- Carries the turning tool flange of a palletizing robot and hangs level from the forearm's tip.
- Datum: wrist pivot; x back, y across, z up.
- Forearm tip: 88 wide, radius 45, on a 35 mm shaft. Each side has a 42 × 62 × 7 seal from y = 46 and a 62 mm bearing from 53 to 71.
- Levelling rod: 20 mm pin at x = -173, z = 146; eye from y = 106 to 138; up to 3.5 kN, or 10 kN in an emergency stop.
- Tool axis: x = -150. Motor face z = -16: 70 mm spigot, four M5 on 90. Gear seat z = -54: 86 mm pilot, 107 flange, ten M5 on 96. The gear's 61.3 mm generator enters with the motor.
- Seal ring: 131 mm, seated at z = -65, six M4 on 119.
- Pivot caps: y = ±77, three M4 on 74 each. Cable bracket: y = -80, three M5. The gear's grease nipple and drain plug: M10 × 1 at z = -30, in front of and behind the housing.
- A 36 mm buffer on the forearm, 80 from the pivot and 35° above the line to the elbow, y = 45 to 67, must strike when the forearm points 98° down, with up to 19 kN.
- Load: 35 kg, lifted at 1.2 g.
- Splashes; 300 a year.

Every kilogram here loads the whole arm, so the wrist is A356, sand cast with cores for the fork and the gear housing.

Two cheeks, 92 mm apart, straddle the forearm's tip with 2 mm to spare on each side. Their bosses run out to y = ±77, which leaves room for a cap outside each bearing. Both 62 mm seats are bored in one pass, so that the tapered bearings share one line.

The gear housing is bored from below for gear and seal ring, and from above for the motor. The bore between them is 64 mm, so the 61.3 mm generator passes through on the motor's shaft.

The rod pulls beside the fork. The horn therefore stands outside the cheek, with a 12 mm web at y = 89 to 101, only 27 mm from the rod's middle. A rim and a broad foot carry the force into the housing. A ramp on the same cheek meets the forearm's buffer. How horn and ramp bear an emergency stop is to be tested.

CAD program (CadQuery, mm):

```python
"""Wrist."""

from math import acos, asin, atan2, cos, degrees, hypot, radians, sin
import cadquery as cq

FRONT_LEG = (-173, 146)
TOOL_X = -150
FOREARM_STOPS = (27, -98)
ARM_BUFFER = (23.4, 36, 1, 23)
DRAFT = 1.2
LEAD = 0.5  # lead-in chamfer
RING_LEAD = 2.75
FACE_GROOVE = (3, 1.55)  # width and depth for 2 mm O-ring cord in a flat face
PITCH = {4: 0.7, 5: 0.8, 6: 1}
TAP_DRILL = {4: 3.3, 5: 4.2, 6: 5}
CLEAR = {8: 9}
PORT = 10
PORT_PITCH = 1
MOTOR_80 = dict(frame=80, corner=53, flange=9, spigot=70, spigot_l=3, ring=38, pcd=90, screw=5, grip=20)
WAVE_PILOT = 86
WAVE_FLANGE = 107
WAVE_WAY = 64
WAVE_TOP = -38
WAVE_SEAT = -54
WAVE_PCD = 96
WAVE_SCREWS = 10
LOW_STOP = (80, 35)
EYE_GAP = 2
FRONT_ROD_Y = 106
BALL_BEARING = (20, 42, 12)
PIN_SEAT = 16
ROLLER_BEARING = (35, 62, 18)
CAP_PCD = 74
WRIST_R, WRIST_NECK_R, WRIST_Z, WRIST_STEP, WRIST_TOP = 77, 73, -69, -46, -16
CHEEK_Y, CHEEK_BOSS_R, CHEEK_BOSS_Y = (46, 71), 43, 77
CHEEK = ((0, 0, 41), (-72, -12, 30), (-134, -26, 10), (-134, -38, 6))
HORN_Y, HORN_BOSS_R = (79, 101), 30
HORN = ((*FRONT_LEG, 28), (-186, -36, 8), (-98, -36, 8))
HORN_FOOT_Z, HORN_FIELD, HORN_FIELD_DEPTH = -18, ((*FRONT_LEG, 20), (-180, -4, 6), (-116, -4, 6)), 10
HORN_LUG, HORN_HOLE = (-157, 96, 8), (-152, 141)
WRIST_PAD_X, WRIST_PAD_Z, WRIST_PAD_Y, WRIST_PAD_HOLES = (-173, -125), (-37, -16), -80, ((-167, -22), (-131, -22), (-149, -30))
WRIST_LUG = (0, -48, 8, -62)  # x, z, radius, face
WRIST_PORT_Z = -30
RAMP_R, RAMP_FOOT = (36, 96), ((-122, -24), (-40, -10))  # on the far cheek, for the forearm's low buffer
RING_D = 131
RING_PILOT = 4
RING_PCD = 119
RING_SCREWS = 6


def polar(radius, angle, x=0, y=0):
    return x + radius * cos(radians(angle)), y + radius * sin(radians(angle))


def circle(count, pcd, start=0):
    return [polar(pcd / 2, start + 360 * k / count) for k in range(count)]


CAP_SPOTS = circle(3, CAP_PCD, 90)
BUFFER_R = ARM_BUFFER[1] / 2
RAMP_ANGLE = LOW_STOP[1] - FOREARM_STOPS[1] + degrees(asin(BUFFER_R / LOW_STOP[0]))
HORN_BOSS_Y = FRONT_ROD_Y - EYE_GAP
PIN_WALL = 8  # between a pin's seat and its screw's head


def side(y):
    """The plane for sketches in x and z."""
    return cq.Workplane("XZ", origin=(0, y, 0))


def facing(at, way, along=(1, 0, 0)):
    return cq.Workplane(cq.Plane(at, along, way))


def disc(plane, x, z, radius):
    return plane.moveTo(x, z).circle(radius)


def belt(plane, wheels):
    """The outline that runs anticlockwise round wheels (x, y, radius)."""
    pairs = list(zip(wheels, wheels[1:] + wheels[:1]))
    normals = [degrees(atan2(by - ay, bx - ax) - acos((ra - rb) / hypot(bx - ax, by - ay))) for (ax, ay, ra), (bx, by, rb) in pairs]
    x, y, r = wheels[0]
    outline = plane.moveTo(*polar(r, normals[-1], x, y))
    for k, (x, y, r) in enumerate(wheels):
        before, after = normals[k - 1], normals[k]
        sweep = (after - before) % 360
        if k:
            outline = outline.lineTo(*polar(r, before, x, y))
        outline = outline.threePointArc(polar(r, before + sweep / 2, x, y), polar(r, after, x, y))
    return outline.close()


def drafted(profile, height, edge=0):
    """A body that rises from its parting with draft, towards -y if the height is positive; its top edge is rounded."""
    body = profile.extrude(height, taper=DRAFT)
    if edge:
        body = body.faces("<Y" if height > 0 else ">Y").edges().fillet(edge)
    return body


def bore(section, way, steps):
    """A stepped bore (diameter, depth, lead-in chamfer) along the section's y axis, up or down."""
    points, top = [(0, 0)], 0
    for d, depth, lead in steps:
        if lead:
            points.append((d / 2 + lead, top))
        points += [(d / 2, top + lead), (d / 2, depth)]
        top = depth
    points.append((0, top))
    return section.polyline([(r, way * z) for r, z in points]).close().revolve(360, (0, 0, 0), (0, 1, 0))


def tapped(face, points, size, depth):
    """Threads and their tap drills; the face looks out of the casting."""
    threads = face.pushPoints(points).circle(size / 2).extrude(-depth)
    drills = face.pushPoints(points).circle(TAP_DRILL[size] / 2).extrude(-round(depth + 3 * PITCH[size]))
    return threads.union(drills)


def wrist_casting():
    inner, outer = CHEEK_Y
    # Housing of the reducer, with the motor's square on top
    body = (
        cq.Workplane("XZ", origin=(TOOL_X, 0, 0))
        .polyline([(0, WRIST_Z), (WRIST_R, WRIST_Z), (WRIST_R, WRIST_STEP - 2), (WRIST_NECK_R, WRIST_STEP + 2),
                   (WRIST_NECK_R, WRIST_TOP - 4), (MOTOR_80["corner"] + 2, WRIST_TOP - 1), (0, WRIST_TOP - 1)])
        .close()
        .revolve(360, (0, 0, 0), (0, 1, 0))
    )
    body = body.union(
        cq.Workplane("XY", origin=(TOOL_X, 0, WRIST_TOP - 3))
        .rect(MOTOR_80["frame"] + 4, MOTOR_80["frame"] + 4)
        .extrude(3)
        .edges("|Z")
        .fillet(8)
    )

    # Cheeks and their bosses
    for s in (-1, 1):
        body = body.union(drafted(belt(side(s * inner), CHEEK), s * (inner - outer), 3))
        body = body.union(drafted(disc(side(s * inner), 0, 0, CHEEK_BOSS_R), s * (inner - CHEEK_BOSS_Y)))

    # Ramp
    corners = [*(polar(r, RAMP_ANGLE) for r in RAMP_R), *RAMP_FOOT]
    ramp = cq.Sketch().polygon([*corners, corners[0]]).vertices().fillet(5)
    body = body.union(drafted(side(inner).placeSketch(ramp), inner - (outer - 1)))

    # Horn, with its hollow field, lug, boss and foot
    body = body.union(drafted(belt(side(HORN_Y[0]), HORN), HORN_Y[0] - HORN_Y[1], 4))
    body = body.cut(drafted(belt(side(HORN_Y[0] - 1), HORN_FIELD), -(HORN_FIELD_DEPTH + 1), 3))
    body = body.union(drafted(disc(side(HORN_Y[0] + HORN_FIELD_DEPTH + 1), *HORN_LUG), HORN_FIELD_DEPTH + 1))
    body = body.union(drafted(disc(side(HORN_Y[0]), *FRONT_LEG, HORN_BOSS_R), HORN_Y[0] - HORN_BOSS_Y))
    body = body.union(
        side(inner + 6)
        .polyline([(HORN[1][0] - 5, WRIST_STEP + 4), (HORN[2][0] + 4, WRIST_STEP + 4),
                   (HORN[2][0] - 2, HORN_FOOT_Z), (HORN[1][0] - 5, HORN_FOOT_Z)])
        .close()
        .extrude(inner + 6 - (HORN_Y[0] + 2))
        .edges("|Y")
        .fillet(4)
    )

    # Pad and lug on the near side
    body = body.union(
        side(WRIST_PAD_Y)
        .center(sum(WRIST_PAD_X) / 2, sum(WRIST_PAD_Z) / 2)
        .rect(WRIST_PAD_X[1] - WRIST_PAD_X[0], WRIST_PAD_Z[1] - WRIST_PAD_Z[0])
        .extrude(WRIST_PAD_Y + MOTOR_80["corner"] + 5)
        .edges("|Y")
        .fillet(2)
    )
    return body.union(drafted(disc(side(-inner), *WRIST_LUG[:3]), -inner - WRIST_LUG[3]))


def make_wrist():
    body = wrist_casting()

    # Seats of the motor and the reducer
    pilot_depth = round(MOTOR_80["spigot_l"] + 1)
    body = body.cut(bore(cq.Workplane("XZ", origin=(TOOL_X, 0, WRIST_TOP)), -1,
                         [(MOTOR_80["spigot"], pilot_depth, LEAD), (WAVE_WAY, WRIST_TOP - WAVE_TOP, LEAD)]))
    body = body.cut(bore(cq.Workplane("XZ", origin=(TOOL_X, 0, WRIST_Z)), 1,
                         [(RING_D, RING_PILOT, LEAD), (WAVE_FLANGE + 1, WAVE_SEAT - WRIST_Z, 0),
                          (WAVE_PILOT, WAVE_TOP - WRIST_Z + 1, LEAD)]))

    # Seats of the bearings and the pin
    for s in (-1, 1):
        body = body.cut(bore(cq.Workplane("XY", origin=(0, s * CHEEK_BOSS_Y, 0)), -s,
                             [(ROLLER_BEARING[1], CHEEK_BOSS_Y - CHEEK_Y[0] + 1, RING_LEAD)]))
    body = body.cut(bore(cq.Workplane("XY", origin=(FRONT_LEG[0], HORN_BOSS_Y, FRONT_LEG[1])), -1,
                         [(BALL_BEARING[0], PIN_SEAT + 1, LEAD)]))
    body = body.cut(disc(side(HORN_BOSS_Y - PIN_SEAT - 1), *FRONT_LEG, CLEAR[8] / 2).extrude(PIN_WALL + 1))

    # Motor's O-ring groove and screws
    motor_face = cq.Workplane("XY", origin=(TOOL_X, 0, WRIST_TOP))
    body = body.cut(
        motor_face
        .circle(MOTOR_80["ring"] + FACE_GROOVE[0] / 2)
        .circle(MOTOR_80["ring"] - FACE_GROOVE[0] / 2)
        .extrude(-FACE_GROOVE[1])
    )
    body = body.cut(tapped(motor_face, circle(4, MOTOR_80["pcd"], 45), MOTOR_80["screw"],
                           MOTOR_80["grip"] - MOTOR_80["flange"] + 3))

    # Screws of the reducer and the ring
    body = body.cut(tapped(facing((TOOL_X, 0, WAVE_SEAT), (0, 0, -1)), circle(WAVE_SCREWS, WAVE_PCD), 5, 10))
    body = body.cut(tapped(facing((TOOL_X, 0, WRIST_Z + RING_PILOT), (0, 0, -1)), circle(RING_SCREWS, RING_PCD), 4, 10))

    # Screws of the bearing caps
    for face in (side(-CHEEK_BOSS_Y), facing((0, CHEEK_BOSS_Y, 0), (0, 1, 0), (-1, 0, 0))):
        body = body.cut(tapped(face, CAP_SPOTS, 4, 10))

    # Threads in the pad, the lugs and the horn
    body = body.cut(tapped(side(WRIST_PAD_Y), WRIST_PAD_HOLES, 5, 8))
    body = body.cut(tapped(side(WRIST_LUG[3]), [WRIST_LUG[:2]], 6, 8))
    body = body.cut(tapped(side(HORN_Y[0]), [HORN_LUG[:2]], 6, 8))
    body = body.cut(tapped(side(HORN_Y[0]), [HORN_HOLE], 5, 8))

    # Grease ports
    for s in (-1, 1):
        face = cq.Workplane("YZ", origin=(TOOL_X + s * (WRIST_NECK_R + 1), 0, WRIST_PORT_Z))
        body = body.cut(face.circle(PORT / 2).extrude(-s * 13))
        body = body.cut(face.circle((PORT - PORT_PITCH) / 2).extrude(-s * (WRIST_NECK_R - WAVE_WAY / 2 + 5)))
    return body


result = make_wrist()
```
